We need the plain lining board for the inside of a sauna cabin's walls. Boards stand side by side and are glued to rails behind them; the user sees and touches their faces.

Take the posts' inner face as y = 0 and the plinth's top as z = 0. The opening between the posts is 852 mm wide and 1906 mm high, and the lining fills it from plinth to wall top. The rails' faces lie at y = 8. In every wall they cover z = 0 to 45, 400 to 445, 668 to 713, 1088 to 1133 and 1806 to 1906.

The air swings between room conditions and 65 °C, dry at first and then damp with sweat, so the wood will move. No gap may open through to the cavity. The moulder takes up to 200 mm of width. A cabin uses 23 plain boards, so 23,000 a year; a few others of the same section get holes.

At 23,000 a year this has to be one section from the moulder, cut to 1906 mm and nothing more. I use spruce, 8 mm thick to come flush with the posts.

Nine boards at 94 mm pitch, counting the last one's tongue, fill the 852 mm opening with 0.5 mm left at each side, so none needs ripping. Narrow boards also keep each joint's movement small.

Each body is 93.4 mm wide, which leaves 0.6 mm at every joint for swelling. The tongue is 2.4 mm thick and 5.6 mm long, in a groove 2.8 mm wide and 6 mm deep. When a board dries and shrinks, the tongue still covers the joint; when it swells, the 0.6 mm closes before the tongue bottoms.

At the posts no joint covers the 0.5 mm at each side. With nothing behind it, the lining misses the need: the slit stands open to the cavity between the rails, and drying widens it. So I ask the walls' designer for strips 40 mm wide and 10 mm thick at each post, cut to fill the lengths that the rails and the side walls' recess boards leave open. The 2 mm between each recess board and the rail above it is too short for a strip, and gets sealant at the posts. They are glued into the 20 mm deep groove that takes the rails' tenons, so that 20 mm of each stands behind the end board with its face at y = 8. The board's flat back lies on it, and laps it by 20 - 0.5 = 19.5 mm at the grooved edge and 20 - 0.5 - 5.6 = 13.9 mm at the tongued one. A board this wide shrinks by some 2 mm, so the slit stays covered.

A 2 mm bevel on both face edges turns the changing gap into a regular V, where it doesn't show.

The part in FreeCAD (millimetres):

```python
"""Inner board."""

import FreeCAD as App
import Part
from FreeCAD import Vector

HEIGHT = 1956
PLINTH_H = 50
SKIN = 8
PITCH = 94
TONGUE = 5
WALL_H = HEIGHT - PLINTH_H

edge, vee, a, b, play = PITCH - 0.6, 2, 3, 5.4, 0.2

points = [
    (0, vee), (vee, 0), (edge - vee, 0), (edge, vee),
    (edge, a), (PITCH + TONGUE, a), (PITCH + TONGUE, b), (edge, b),
    (edge, SKIN), (0, SKIN),
    (0, b + play), (TONGUE + 1, b + play), (TONGUE + 1, a - play), (0, a - play),
]
outline = Part.makePolygon([Vector(x, y, 0) for x, y in points + points[:1]])
result = Part.Face(outline).extrude(Vector(0, 0, WALL_H))

Part.show(result)
```
